- Carries all cables from a robot's lower body to its upper deck, across an open slot through which a laser scanner looks.
- The lower plate is 3 mm thick and the upper one 4 mm. The gap between them is 37 mm. Both have a 20.3 mm hole on the same vertical axis.
- Five leads pass: one of 5 mm, three of 4 mm and one of 3.5 mm. One of the 4 mm leads is a camera's, and its USB-C plug, 12.35 x 6.5 mm, has to pass too.
- The scanner stands 256 mm away, so every millimetre of width hides part of its view.
- Three other posts are screwed and hold the deck down. This one only has to take push, about 300 N.
- It is in plain sight, indoors.
- 200 a year.

The post should be as slim as its leads allow. Bunched up, the five would go through 12 mm, but the camera's plug measures 14 mm over its corners. In an 18 mm bore it takes up one half and the other four leads fit in the other, so the camera's lead can be changed by itself. Spread out, the five leads have about 1 mm to spare at the wall. With 2 mm of wall the outside is 22 mm, which hides 4.9 degrees of the scanner's view from 256 mm away.

As other posts hold the deck down, this one needs no screws, which would take room from the leads. Each end has a 20 mm spigot, 3 mm long, that drops into its plate. The shoulders stand 37 mm apart and carry the push. Their ring outside the 20.3 mm hole has 56 mm², so 300 N gives about 5 MPa.

Aluminium tube, turned at both ends, needs little cutting. Small chamfers lead the spigots in, and anodising gives a clean visible surface. On sharp mouths of the bore the leads could chafe as the robot drives, so both have a 0.5 mm round. It leaves 0.2 mm of the spigots' 0.7 mm end faces flat.

The part in build123d (millimetres):

```python
"""Cable post."""

from math import radians, sin, tan
from build123d import *

LID_Z = 377
LID_T = 3
DECK_Z = 417
CABLE_POST_D = (22, 20, 18)
MOUTH_R = 0.5           # at both ends of the bore, so that the leads don't chafe


def outline(points, plane=Plane.XY):
    """A face through corners (u, v) or (u, v, radius)."""
    corners, spans, edges = [Vector(p[0], p[1]) for p in points], [], []
    for k, (p, here) in enumerate(zip(points, corners)):
        a, b = (corners[k - 1] - here).normalized(), (corners[(k + 1) % len(points)] - here).normalized()
        radius, half = p[2] if len(p) > 2 else 0, radians(a.get_angle(b) / 2)
        spans.append([here + a * radius / tan(half), here + (a + b).normalized() * (radius / sin(half) - radius), here + b * radius / tan(half)] if radius else [here])
    for span, following in zip(spans, spans[1:] + spans[:1]):
        if len(span) > 1:
            edges.append(Edge.make_three_point_arc(*span))
        if (following[0] - span[-1]).length > 1e-4:
            edges.append(Edge.make_line(span[-1], following[0]))
    face = Face(Wire(edges))
    return (face if face.normal_at().Z > 0 else -face).transform_shape(plane.reverse_transform)


def turned(profile, mode=Mode.ADD):
    """Revolves corners (radius, z) about z."""
    revolve(outline(profile, Plane.XZ), Axis.Z, mode=mode)


POST_L = DECK_Z - LID_Z - LID_T

outside, spigot, bore = (d / 2 for d in CABLE_POST_D)
with BuildPart() as post:
    turned([(bore, -LID_T, MOUTH_R), (spigot - 0.3, -LID_T), (spigot, 0.3 - LID_T), (spigot, 0), (outside, 0), (outside, POST_L), (spigot, POST_L), (spigot, POST_L + LID_T - 0.3), (spigot - 0.3, POST_L + LID_T), (bore, POST_L + LID_T, MOUTH_R)])

result = post.part
```
